Each arm of a dancing toy turns on a 7.9 mm acetal journal, and this piece is the front half of that journal's inner bearing. The rear half is part of the body. Its two bosses, 4.6 mm across, end level with the journal's axis, 8.2 mm above and below it, and take 2.3 mm screws from the front.

The arm rocks through 47° once a second with only light load. The hard case is a 90 N pull on a hand whose arm is turned fully up, which presses the journal forward against this piece with up to 200 N. A flange further out should keep the arm on the toy even if this piece gives way. It's greased, indoors, and we need 400,000 a year.

A plain bridge over the journal does the job, and ABS is good enough as a slow, greased bearing against acetal. It is moulded with the half bore in the core and no slides.

The bore is 8.15 mm, which gives 0.25 mm of play. The piece is a plain bar 9.1 mm thick and 4.6 mm wide, like the bosses under it. Its screw holes are 2.5 mm at the heads and widen by 0.2 mm toward the bosses, so that they come off their core pins. It is the same both ways up, so it serves either shoulder and can't be fitted wrong.

The crown is 5 mm thick because of the 200 N case. Counted as a straight beam, 100 N at each screw with about 6 mm of lever gives 600 N mm. On a crown of 1.8 mm, with its 2.5 mm³, that would be 240 MPa, about six times what ABS bears. An arch and clamped ears would relieve that by an amount I can't vouch for, and I can't count on sixfold. The same sum gives 600 N mm on 19 mm³ in the 5 mm crown, or about 32 MPa, under the 40 MPa or so that ABS bears. From there to the screws the bar only gets deeper and the bending less. The piece goes first into the pull test.

The screws are 16 mm long and reach about 7 mm into the bosses. Their heads end 11 mm in front of the journal's axis, and their rims stay about 0.9 mm clear of the chest's wall. So thick a bar cools slowly and may sink a little, but it's out of sight.

The model, in CadQuery:

```python
"""Shoulder cap. The front half of a shoulder's inner bearing, which keeps the arm in the rear shell."""

import cadquery as cq

SIDES = (1, -1)  # left, right
LEAST_DRAFT = 0.6
CLEAR_D = 2.5
BOSS_D = 4.6
INNER_JOURNAL_D = 7.9
CROWN_T = 5  # over the journal, for the 200 N case
CAP_SCREW_Z = 8.2
RUNNING = 0.25  # play between two mouldings


r = (INNER_JOURNAL_D + RUNNING) / 2
thick = r + CROWN_T  # of the whole bar; the screws' heads bear on its front

journal = cq.Workplane("YZ").circle(r).extrude(5, both=True)
screw_holes = (
    cq.Workplane("ZX", origin=(0, -thick, 0))
    .pushPoints([(s * CAP_SCREW_Z, 0) for s in SIDES])
    .circle(CLEAR_D / 2)
    .extrude(thick, taper=-LEAST_DRAFT)
)
cap = (
    cq.Workplane("XZ")
    .slot2D(2 * CAP_SCREW_Z + BOSS_D, BOSS_D, 90)
    .extrude(thick, taper=LEAST_DRAFT)
    .cut(journal)
    .cut(screw_holes)
)

result = cap
```
